We need the lid of a small fighting robot, 200 a year. Datum: centre plane, midway between the wheel axles, on the chassis' top edge; x left, y rear, z up, in mm.

- Chassis outline: 63 wide, y −59.5 to 64, corner radii 10 front, 3.5 rear. A 1.6 high lip stands 1.5 inside it, its front at −56.3 and cut away there from x ±4 to ±14, round the screws.
- M3 screws rise 3.8 at (±9, −51.6) and (±23, 55.5).
- 10 mm arm pivots cross both sides at y 27, z 12.5; the lid must lift off past them.
- Arm legs start at x ±32.5; brackets inside reach x ±29.9, z 22.5. Humps on the chassis flank the lid from x ±31.7, at y 27 to 58.6, up to z 7.7.
- Display frame, 55 x 48.5, corners 16.3: sunk 1 at y −1, z 22.9, tilted 18° forward, over a 41.6 x 35.1 opening.
- Rocker switch (body 13.2 x 8.4) and M8 charging socket at the rear, 4 high at most, never proud.

A hand leans on top with 100 N. Indoors, 55 °C in transport.

The lid has to fit between brackets and arm legs only 2.6 mm apart on each side, so I make it 63 wide with a 1.3 wall. That leaves 0.3 to the brackets, 0.2 to the chassis' humps and 1 to the legs. I print it in PETG, which stands the 55 °C, rim down, so that support stays inside.

The front slopes at 18 degrees, and the display's frame lies in it on a seat 2 thick. The rear falls at 42 degrees. A well there, 42 x 12.5 and 4 deep, keeps switch and socket below the skin.

Slots 11.2 wide run from the rim up to the pivots, so the lid drops over them with 0.6 to spare a side. The screws enter brass inserts in four 8 mm bosses, tied in pairs by ribs. One more rib, 1.3 thick, crosses under the ridge for the leaning hand; that load needs a test. The nose stands back from the chassis edge and flares out at its foot to meet it.

The part in FreeCAD (millimetres):

```python
"""Cover. z = 0 lies 33.1 below the brief's datum: the chassis' top edge is at seam_z."""

import math
import FreeCAD as App
import Part
from FreeCAD import Vector

insert_d, insert_len = 4, 4  # brass heat-set insert M3x4
boss_d = 8
m3_clear = 3.4
slip = 0.2
bearing_bore = 10
seam_z = 33.1
nose_y = -59.5
tail_y = 64
web_t = 0.9
cover_screws = [(-9, -51.6), (9, -51.6), (-23, 55.5), (23, 55.5)]
cover_x, cover_t, cover_rib_h = 31.5, 1.3, 5
nose_r, tail_corner_r, cover_edge_r = 10, 3.5, 3
brow_y, flare_h, flare_land = -57.8, 2.6, 0.6  # the nose stands back, and its foot flares out to the chassis
ridge_y, ridge_z, ridge_r, tail_r = 33, 67, 20, 7
front_slope, rear_slope = 18, 42
well_y, well_w, well_l, well_depth = 55.5, 42, 12.5, 4
switch_x, jack_x = 9, -9
switch_body, jack_d = (13.2, 8.4), 8  # rocker switch KCD11; charging socket with an M8 x 1 neck
screen_y = -1
screen_w = 45
screen_l = 38.5
screen_r = 11.3
collar_w = 5
collar_sink = 1
screen_ledge = 1.7
seat_depth = 3
pivot_y = 27
pivot_z = 45.6
SIDES = (1, -1)


def sin(degrees):
    return math.sin(math.radians(degrees))


def cos(degrees):
    return math.cos(math.radians(degrees))


def roof_z(y):
    """The height of the cover's two slopes."""
    slope = front_slope if y < ridge_y else rear_slope
    return ridge_z - abs(y - ridge_y) * sin(slope) / cos(slope)


screen_plane = App.Placement(Vector(0, screen_y, roof_z(screen_y)), App.Rotation(Vector(1, 0, 0), front_slope))
well_plane = App.Placement(Vector(0, well_y, roof_z(well_y)), App.Rotation(Vector(1, 0, 0), -rear_slope))


def nearest(shapes, *point):
    vertex = Part.Vertex(*point)
    return min(shapes, key=lambda shape: shape.distToShape(vertex)[0])


def rounded(*corners):
    """A flat face from (point, corner radius) corners."""
    arcs = []
    for i, (p, r) in enumerate(corners):
        a = (corners[i - 1][0] - p).normalize()
        b = (corners[(i + 1) % len(corners)][0] - p).normalize()
        half = a.getAngle(b) / 2
        reach = r / math.tan(half)
        middle = p + (a + b).normalize() * (r / math.sin(half) - r)
        arcs.append((r, p + a * reach, middle, p + b * reach))
    edges = []
    for i, (r, start, middle, end) in enumerate(arcs):
        edges.append(Part.makeLine(arcs[i - 1][3], start))
        if r > 0:
            edges.append(Part.Arc(start, middle, end).toShape())
    return Part.Face(Part.Wire(edges))


def plan(half_w, front, rear, front_r, rear_r):
    """An outline in plan, with its own corner radius at each end."""
    return rounded((Vector(-half_w, front, 0), front_r), (Vector(half_w, front, 0), front_r),
                   (Vector(half_w, rear, 0), rear_r), (Vector(-half_w, rear, 0), rear_r))


def cover_plan(inset, z, front=nose_y):
    outline = plan(cover_x - inset, front + inset, tail_y - inset, nose_r - inset, max(tail_corner_r - inset, 1))
    return outline.translated(Vector(0, 0, z))


def block(plane, w, l, r, top, bottom, x=0):
    """A block with rounded corners, between two heights over a plane."""
    face = plan(w / 2, -l / 2, l / 2, r, r).translated(Vector(x, 0, bottom))
    return face.extrude(Vector(0, 0, top - bottom)).transformed(plane.toMatrix())


def rib(w, t, h, y, z):
    """An upright rib across the cover, that stands on z."""
    return Part.makeBox(w, t, h, Vector(-w / 2, y - t / 2, z))


def turned(*profile):
    """A body of revolution about z, from (diameter, z) corners."""
    points = [Vector(d / 2, 0, z) for d, z in profile]
    face = Part.Face(Part.makePolygon(points + points[:1]))
    return face.revolve(Vector(0, 0, 0), Vector(0, 0, 1), 360)


def insert_hole(depth):
    """The room of a heat-set insert that goes down from z = 0, and of the screw's tip."""
    return turned((0, 0), (0, -depth), (m3_clear, -depth), (m3_clear, -insert_len), (insert_d, -insert_len), (insert_d, -0.3), (insert_d + 0.6, 0))


def cover_hull(inset):
    """The cover's outside, or with an inset the room in it."""
    front, rear, rim_z = brow_y + inset, tail_y - inset, seam_z - inset
    fall_front, fall_rear = inset / cos(front_slope), inset / cos(rear_slope)
    peak_y = ridge_y - (fall_rear - fall_front) / (sin(front_slope) / cos(front_slope) + sin(rear_slope) / cos(rear_slope))
    half_w = cover_x - inset
    side = rounded((Vector(-half_w, front, rim_z), 0), (Vector(-half_w, rear, rim_z), 0),
                   (Vector(-half_w, rear, roof_z(rear) - fall_rear), tail_r - inset),
                   (Vector(-half_w, peak_y, roof_z(peak_y) - fall_front), ridge_r - inset),
                   (Vector(-half_w, front, roof_z(front) - fall_front), 0))
    hull = side.extrude(Vector(2 * half_w, 0, 0))
    nose = [e for e in hull.Edges if abs(e.CenterOfMass.y - front) < 0.001 and e.BoundBox.XLength < 0.001]
    hull = hull.makeFillet(nose_r - inset, nose)
    # The fillet runs on along the tangent edges, round the nose to the other side
    return hull.makeFillet(cover_edge_r - inset, [nearest(hull.Edges, cover_x, 0, roof_z(0))])


flare = cover_plan(0, seam_z).extrude(Vector(0, 0, flare_land))
sections = [cover_plan(0, seam_z + flare_land), cover_plan(0.05, seam_z + flare_h / 2, brow_y - 0.65), cover_plan(0.1, seam_z + flare_h, brow_y)]
flare = flare.fuse(Part.makeLoft([s.OuterWire for s in sections], True, False, False, 8))
flare = flare.cut(cover_plan(cover_t / 2, seam_z, brow_y).extrude(Vector(0, 0, flare_h)))
flare = flare.common(Part.makeBox(2 * cover_x + 2, 20, 20, Vector(-cover_x - 1, brow_y + nose_r - 20, seam_z - 1)))

hull = cover_hull(0)
cover = hull.cut(cover_hull(cover_t))
# Pad, seat and window for the screen
pad = block(screen_plane, 2 * cover_x - cover_t, screen_l + 2 * (collar_w + cover_t), 0, -collar_sink, -seat_depth)
cover = cover.fuse(pad).removeSplitter()
for grow, depth in ((collar_w + slip, collar_sink), (-screen_ledge, seat_depth)):
    cover = cover.cut(block(screen_plane, screen_w + 2 * grow, screen_l + 2 * grow, screen_r + grow, 0, -depth))
# A well in the rear slope keeps the switch and the charging socket below the skin, its inside
well = block(well_plane, well_w + 2 * cover_t, well_l + 2 * cover_t, 2 * cover_t, -cover_t / 2, -well_depth - cover_t)
cover = cover.fuse(well).removeSplitter()
# Bosses for the screws from below
for x, y in cover_screws:
    cover = cover.fuse(Part.makeCylinder(boss_d / 2, roof_z(y) + boss_d / 2 - seam_z, Vector(x, y, seam_z)))
    if y < 0:
        cover = cover.fuse(Part.makeBox(boss_d, boss_d, roof_z(y) - seam_z, Vector(x - boss_d / 2, y - boss_d, seam_z)))
    upward = App.Placement(Vector(x, y, seam_z), App.Rotation(Vector(1, 0, 0), 180))
    cover = cover.removeSplitter().cut(insert_hole(5.2).transformed(upward.toMatrix()))
# A rib ties the front bosses together, and one under the well's lowest edge the rear ones
front_y = cover_screws[0][1]
cover = cover.fuse(rib(2 * cover_screws[1][0] - boss_d + cover_t, 2 * cover_t, roof_z(front_y) - seam_z, front_y, seam_z))
sill = well_plane.multVec(Vector(0, well_l / 2 + cover_t, -well_depth - cover_t))
cover = cover.fuse(rib(2 * cover_screws[-1][0] - boss_d + cover_t, web_t, sill.z + cover_t - seam_z, sill.y, seam_z))
# Another stiffens the ridge, where a hand leans
cover = cover.fuse(rib(2 * cover_x, cover_t, 2 * cover_rib_h, pivot_y, roof_z(pivot_y) - cover_t - cover_rib_h))
cover = cover.removeSplitter().common(hull)
cover = cover.fuse(flare).removeSplitter()
cover = cover.cut(block(well_plane, well_w, well_l, cover_t, 0, -well_depth))
floor_z = -well_depth - cover_t
cover = cover.cut(block(well_plane, switch_body[0] + 2 * slip, switch_body[1] + 2 * slip, 0, -well_depth, floor_z, switch_x))
jack = Part.makeCylinder(jack_d / 2 + slip, cover_t, Vector(jack_x, 0, floor_z))
cover = cover.cut(jack.transformed(well_plane.toMatrix()))
# Slots behind the arm's eyes drop over their two journals, so that the cover lifts off with the arm in place
slot_r = (bearing_bore + 1.2) / 2
for s in SIDES:
    x = s * cover_x
    front, rear = Vector(x, pivot_y - slot_r, pivot_z), Vector(x, pivot_y + slot_r, pivot_z)
    arch = Part.Arc(front, Vector(x, pivot_y, pivot_z + slot_r), rear).toShape()
    legs = Part.makePolygon([rear, Vector(x, rear.y, seam_z - slot_r), Vector(x, front.y, seam_z - slot_r), front])
    slot = Part.Face(Part.Wire([arch] + legs.Edges))
    cover = cover.cut(slot.extrude(Vector(-s * cover_t, 0, 0)))

result = cover.removeSplitter()
Part.show(result)
```
